The roll drive of a robot has an upright intermediate shaft with two belts on its lower end. Design what carries its bearings and can be shifted to tension both belts.

It stands on a milled deck, z 0, 10 mm thick, with a 35 mm opening round the shaft's axis and M4 threads at x ±13.5, y ±19. It must shift 1.25 mm in any direction before it is clamped; the M4 screws have 12 mm washers.

Two 6000 bearings (10 x 26 x 8 mm) sit with the lower one's underside at z −10 and the upper one's top at z 34. A 28 mm spacer, 13.5 mm across, separates their inner rings. A wave washer, 1 mm high when fitted, preloads one outer ring. The belts pull with 240 N at z −34 and 90 N at z −18, at up to 1,200 rpm.

A column stands at x 20.5 and a motor at y −33. Nothing may hang below the deck. Yearly need: 400.

Both belts pull below the bearings, so the lower one works hardest: 240 N x 64/36 = 427 N from the larger pull alone. It is therefore pressed in, in a 25.99 mm seat. The upper bearing slides in 26.02 mm on its wave washer, which takes up length errors and play.

The body is round, so it is turned from 6061-T6 bar. A tube of 32 mm outside leaves 3 mm of wall round the bearings. It passes the 35 mm opening with 1.5 mm to spare, more than the 1.25 mm of shift. Between the seats the bore narrows to 21.5 mm. That forms the shoulders for the lower outer ring and the washer, and clears the spacer.

A 5 mm flange rests on the deck. It is milled to 38 x 52 mm: at x 19 it stays clear of the column even when shifted, and its longer side takes the screws. Their holes are 6.5 mm for M4, which gives the shift in every direction; the 12 mm washers bridge them. The tube ends flush with the deck's underside.

CAD program (CadQuery, mm):

```python
"""Countershaft holder. The part's z 0 is the tube's lower end, 10 mm below the deck's top face.

DECK, HOLDER_LOW and HOLDER_TOP are heights over a level 34 mm below that face.
"""

import cadquery as cq

LEAD_IN = 0.5
FIT = 0.04
BEARING_PRESS = 0.01

DECK = 34
COUNTER_BEARING = (10, 26, 8, 15.1)
HOLDER_D, HOLDER_LOW, HOLDER_TOP, HOLDER_FLANGE, HOLDER_T = 32, 24, 68, (19, 26), 5
WAVE_GAP = 1
HOLDER_SCREWS, HOLDER_PLAY = [(-13.5, 19), (-13.5, -19), (13.5, 19), (13.5, -19)], 1.25
HOLDER_H, HOLDER_SEAT, HOLDER_BORE, HOLDER_WAY = HOLDER_TOP - HOLDER_LOW, DECK - HOLDER_LOW, COUNTER_BEARING[1] - BEARING_PRESS, 21.5
HOLDER_FLOAT = HOLDER_H - COUNTER_BEARING[2] - WAVE_GAP  # the lower bearing is pressed in; the upper one slides, on its wave washer
BORE_EDGE = 0.3

tube = (
    cq.Workplane("XY")
    .circle(HOLDER_D / 2)
    .extrude(HOLDER_H)
    .edges("%CIRCLE")
    .chamfer(LEAD_IN)
)

# screws, with play to tension both belts
flange = (
    cq.Workplane("XY", origin=(0, 0, HOLDER_SEAT))
    .rect(2 * HOLDER_FLANGE[0], 2 * HOLDER_FLANGE[1])
    .extrude(HOLDER_T)
    .edges("|Z")
    .fillet(7)
    .faces(">Z")
    .workplane(origin=(0, 0, HOLDER_SEAT + HOLDER_T))
    .pushPoints(HOLDER_SCREWS)
    .hole(4 + 2 * HOLDER_PLAY)
)

press_r = HOLDER_BORE / 2
way_r = HOLDER_WAY / 2
slide_r = (COUNTER_BEARING[1] + FIT / 2) / 2
bore = (
    cq.Workplane("XZ")
    .polyline([
        (0, 0),
        (press_r + BORE_EDGE, 0),
        (press_r, BORE_EDGE),
        (press_r, COUNTER_BEARING[2]),
        (way_r + BORE_EDGE, COUNTER_BEARING[2]),
        (way_r, COUNTER_BEARING[2] + BORE_EDGE),
        (way_r, HOLDER_FLOAT - BORE_EDGE),
        (way_r + BORE_EDGE, HOLDER_FLOAT),
        (slide_r, HOLDER_FLOAT),
        (slide_r, HOLDER_H - BORE_EDGE),
        (slide_r + BORE_EDGE, HOLDER_H),
        (0, HOLDER_H),
    ])
    .close()
    .revolve(360, (0, 0, 0), (0, 1, 0))
)

result = tube.union(flange).cut(bore)
```
